Rear closure of a 42 mm square stepper motor, which also carries the electronics housing behind it. Datum: shaft axis and the stator's end face, z rearward.

- Stator bore 26 mm; the rotor in it has a 0.08 mm gap and ends at z = -2.
- Bearing 16 x 5 mm, rear face at z = 7, free to slide; a 15.6 mm wave washer behind it works in 0.7 mm and pushes with 24 N. Radial load 11 N.
- Coil ends: octagon 37.5 mm across flats, 4.8 mm high, open inside 27.4 mm.
- Terminal board 13 mm wide, y = 15.2 to 20.7, up to z = 5.8; four leads leave it rearward.
- Four M3 screws on a 31 mm square, heads 5.5 x 2 mm, seated at z = 6.9.
- An 8 mm magnet holder turns on the axis from z = 10.5.
- Housing at z = 10: 12 mm bore, four M2.5 screws on a 15 mm square, entering 4 mm.
- 20,000 a year.

Bearing, stator and rear housing must share one axis, and the leads need a way out. I die-cast the cap in A380 and turn both sides.

A 25.98 mm spigot centres it in the stator. The bearing seat, 16.01 mm, lets the outer ring slide and ends at z = 7.7, which gives the washer its 0.7 mm. Behind it the hole widens from about 9 mm and clears the magnet holder. An 11.97 mm pilot, 1.6 mm high, takes the housing.

The M2.5 threads, 5 mm deep, lie 10.6 mm from the axis, in the thick ring round the bearing, so they need no bosses of their own. The M3 heads sink into 6 mm pockets 3.1 mm deep and stay 1.1 mm below the face, clear of the housing. A notch 14.4 mm wide at its narrow end cuts through the top edge, so terminal board and leads pass without threading anything through a hole.

The part in build123d (millimetres):

```python
"""Rear cap."""

import math
from functools import cache
from build123d import *

FRAME, FRAME_CORNER, FRAME_ROUND = 42, 4.2, 1.6
HOLE_SQUARE = 31
M2, M2_5, M3 = 2, 2.5, 3
CLEAR = {M2: 2.4, M2_5: 2.9, M3: 3.2}
PITCH = {M2: 0.4, M2_5: 0.45, M3: 0.5}
LEAD_IN = 0.3
SHEET = 0.5
STATOR_SHEETS = 64  # on average: a sheet more or less brings each stack within 0.25 of its height
STACK = STATOR_SHEETS * SHEET
BORE_D = 26
POLES = 8
SHOULDER_LENGTH = 4
COLLAR_WIDTH = 1
CORE_SHEETS = 12
MAGNET_THICK = 1.5
CORE_LENGTH = CORE_SHEETS * SHEET
SET_LENGTH = 2 * CORE_LENGTH + MAGNET_THICK  # two cores and their magnet, on each side of the collar
ROTOR_LENGTH = 2 * SET_LENGTH + COLLAR_WIDTH
BEARING_D = 16
BEARING_WIDTH = 5
WAVE_FITTED = 0.7
FRONT_CAP = 9
REAR_CAP = 10
STOCK, OUTER_DRAFT, INNER_DRAFT, CAST_ROUND, FLOOR_ROUND = 0.4, 1.5, 3, 0.8, 0.5
POCKET_AT, POCKET_DEPTH, POCKET_ROUND = 19.4, 6.2, 2
PILOT_PLAY, SPIGOT_PLAY = 0.03, 0.02
SPIGOT_D, SPIGOT_HEIGHT = BORE_D - SPIGOT_PLAY, 1.3  # centres the cap in the stator's bore
SEAT_D = BEARING_D + 0.01
NOTCH_WIDTH, NOTCH_FROM = 14.4, 13.9  # for the junction board and the leads
TIE_SINK = 3.1
TIE_SINK_D = 6
REAR_PILOT_D, REAR_PILOT_HEIGHT, REAR_HOLE_D = 12, 1.6, 9
CARRIER_SQUARE, CARRIER_TAP = 15, 5
ROTOR_START = FRONT_CAP + (STACK - ROTOR_LENGTH) / 2
FRONT_SHOULDER = ROTOR_START - SHOULDER_LENGTH
FRONT_BEARING = FRONT_SHOULDER - BEARING_WIDTH
FRONT_SEAT = FRONT_CAP - FRONT_BEARING
REAR_SEAT = FRONT_SEAT + WAVE_FITTED
TIE_PLACES = [(x * HOLE_SQUARE / 2, y * HOLE_SQUARE / 2) for x in (-1, 1) for y in (-1, 1)]
CARRIER_PLACES = [(x * CARRIER_SQUARE / 2, y * CARRIER_SQUARE / 2) for x in (-1, 1) for y in (-1, 1)]


def polar(radius, angle):
    return (radius * math.cos(math.radians(angle)), radius * math.sin(math.radians(angle)))


def turned(point, angle):
    x, y = polar(1, angle)
    return (point[0] * x - point[1] * y, point[0] * y + point[1] * x)


def rise(length, angle):
    return length * math.tan(math.radians(angle))


def rounded(corners, radius=0):
    with BuildSketch() as sketch:
        Polygon(*corners, align=None)
        if radius:
            fillet(sketch.vertices(), radius)
    return sketch.sketch


def frame_corners(width, corner):
    """A square with its corners cut off."""
    half = width / 2
    return [turned(p, 90 * k) for k in range(4) for p in ((half, half - corner), (half - corner, half))]


def octagon_corners(apothem):
    return [turned((apothem, rise(apothem, 22.5)), 45 * k) for k in range(POLES)]


def revolved(section):
    """A solid about z from its half section (radius, z)."""
    with BuildPart() as solid:
        with BuildSketch(Plane.XZ):
            Polygon(*section, align=None)
        revolve(axis=Axis.Z)
    return solid.part


def tapped_hole(size, depth):
    """A blind thread down from z = 0, with the tap drill's hole and point under it."""
    core, drilled = (size - PITCH[size]) / 2, depth + 3 * PITCH[size]
    return revolved([(0, 0), (0, -drilled - rise(core, 31)), (core, -drilled), (core, -depth), (size / 2, -depth), (size / 2, 0)])


def cap_shell(length, seat):
    """The casting's main body: the frame, the pocket for the coils and the cored bearing boss."""
    top = -SPIGOT_HEIGHT - STOCK
    with BuildPart() as pocket:
        with BuildSketch(Plane.XY.offset(-STOCK)):
            add(rounded(octagon_corners(POCKET_AT), POCKET_ROUND))
        extrude(amount=POCKET_DEPTH + STOCK)
        draft(pocket.faces() - pocket.faces().filter_by(Axis.Z), Plane.XY.offset(-STOCK), INNER_DRAFT)
        boss = SPIGOT_D / 2 + LEAD_IN
        cone = revolved([(0, top), (boss, top), (boss + rise(POCKET_DEPTH - top, INNER_DRAFT), POCKET_DEPTH), (0, POCKET_DEPTH)])
        add(cone, mode=Mode.SUBTRACT)
        fillet(pocket.edges().group_by(Axis.Z)[-1], CAST_ROUND)
    with BuildPart() as shell:
        with BuildSketch(Plane.XY.offset(-STOCK)):
            add(rounded(frame_corners(FRAME, FRAME_CORNER), FRAME_ROUND))
        extrude(amount=length + 2 * STOCK, taper=OUTER_DRAFT)
        add(cone)
        add(pocket.part, mode=Mode.SUBTRACT)
        with BuildSketch(Plane.XY.offset(top)):
            Circle(SEAT_D / 2 - LEAD_IN)
        extrude(amount=seat - STOCK - top, taper=INNER_DRAFT, mode=Mode.SUBTRACT)
        fillet(shell.edges(Select.LAST).sort_by(Axis.Z)[-1], FLOOR_ROUND)
    return shell.part


def stator_side(seat):
    """What the lathe takes from a cap's inner side: end face, spigot and bearing seat."""
    r, bore, top = SPIGOT_D / 2, SEAT_D / 2, -SPIGOT_HEIGHT
    return revolved([(0, seat), (0, -FRAME), (FRAME, -FRAME), (FRAME, 0), (r, 0), (r, top + LEAD_IN), (r - LEAD_IN, top),
                     (bore + LEAD_IN, top), (bore, top + LEAD_IN), (bore, seat)])


def outer_side(length, pilot_d, pilot_height):
    """What the lathe takes from a cap's outer side: its face and pilot."""
    r, top = pilot_d / 2, length + pilot_height
    return revolved([(r, length), (FRAME, length), (FRAME, FRAME), (0, FRAME), (0, top), (r - LEAD_IN, top), (r, top - LEAD_IN)])


def lead_notch():
    with BuildPart() as notch:
        with BuildSketch(Plane.XY.offset(-STOCK)):
            with Locations((0, NOTCH_FROM + FRAME / 4)):
                RectangleRounded(NOTCH_WIDTH + 2 * rise(REAR_CAP, INNER_DRAFT), FRAME / 2, POCKET_ROUND)
        extrude(amount=REAR_CAP + 2 * STOCK, taper=INNER_DRAFT)
    return notch.part


@cache
def rear_cap_casting():
    face, top = REAR_CAP + STOCK, REAR_CAP + REAR_PILOT_HEIGHT
    with BuildPart() as cap:
        add(cap_shell(REAR_CAP, REAR_SEAT))
        with BuildSketch(Plane.XY.offset(face)):
            Circle(REAR_PILOT_D / 2 + STOCK)
        extrude(amount=top - face, taper=INNER_DRAFT)
        with BuildSketch(Plane.XY.offset(top)):
            Circle(REAR_HOLE_D / 2 + rise(top - REAR_SEAT, INNER_DRAFT))
        extrude(amount=REAR_SEAT - STOCK - top, taper=INNER_DRAFT, mode=Mode.SUBTRACT)
        add(lead_notch(), mode=Mode.SUBTRACT)
        with BuildSketch(Plane.XY.offset(face)):
            with Locations(*TIE_PLACES):
                Circle(TIE_SINK_D / 2 + rise(TIE_SINK + STOCK, INNER_DRAFT))
        extrude(amount=-TIE_SINK - STOCK, taper=INNER_DRAFT, mode=Mode.SUBTRACT)
    return cap.part


with BuildPart() as cap:
    add(rear_cap_casting())
    add(stator_side(REAR_SEAT), mode=Mode.SUBTRACT)
    add(outer_side(REAR_CAP, REAR_PILOT_D - PILOT_PLAY, REAR_PILOT_HEIGHT), mode=Mode.SUBTRACT)
    with Locations(*TIE_PLACES):
        Hole(CLEAR[M3] / 2)
    with Locations(*[(x, y, REAR_CAP) for x, y in CARRIER_PLACES]):
        add(tapped_hole(M2_5, CARRIER_TAP), mode=Mode.SUBTRACT)

result = cap.part
```
